A turntable may turn only so far before its cables suffer. One part under it has to trip the home and limit sensors, and meet the end stops if a sensor fails.

Heights are measured down from the table's underside; everything lies at 138 mm radius.

- Table: aluminium, 8 mm thick, with a 4.5 mm hole. Above it there is room for a nut.
- Sensors: inductive, 8 mm across, faces 61 mm down, range 2 mm.
- End stops: polyurethane pads 16 mm across, tops 48 mm down.
- The floor's opening leaves 22 mm outward from the hole's centre.
- A slip clutch limits the table's torque to 12 N m.
- Plaster dust, dry room.
- 60 a year.

Inductive sensors see steel best, and a round pin needs no alignment, so the dog is turned from free-cutting steel bar and zinc-plated.

It is 60 mm long. That leaves 1 mm to the sensors, half their range, and 12 mm of overlap with the pads. At 12 mm diameter it covers a sensor's face completely.

An M4 stud, turned in one piece with it, goes through the table; its 18 mm pass the 8 mm plate and a nut.

At a stop the dog takes 12 / 0.138 = 87 N, at worst at its tip: 87 × 60 = 5.2 N m. The body bends with about 31 MPa. The stud is the weak section. The dog tips over the edge of its shoulder, 5.5 mm from the middle, so the stud pulls with 950 N, or 108 MPa over its 8.8 mm². The nut must be tightened beyond that.

The model, in build123d:

```python
"""Stop dog."""

from build123d import *

LEAD_IN = 0.5
DOG_D = 12
DOG_L = 60
C = LEAD_IN
DOG_SECTION = [(0, -DOG_L), (DOG_D, -DOG_L, C), (DOG_D, 0, C), (4, 0), (4, 18, C), (0, 18)]


def section_points(section):
    """(radius, z) round a turned section, with its chamfers."""
    plain, points = [Vector(p[0] / 2, p[1]) for p in section], []
    for i, p in enumerate(section):
        if len(p) == 2:
            points.append(plain[i])
        else:
            points += [plain[i] + (plain[k % len(plain)] - plain[i]).normalized() * p[2] for k in (i - 1, i + 1)]
    return [(p.X, p.Y) for p in points]


def outline(points, plane=Plane.XY):
    with BuildSketch(plane) as sketch:
        with BuildLine():
            Polyline(*points, close=True)
        make_face()
    return sketch.sketch


def turned(section):
    revolve(outline(section_points(section), Plane.XZ), Axis.Z)


with BuildPart() as dog:
    turned(DOG_SECTION)

result = dog.part
```
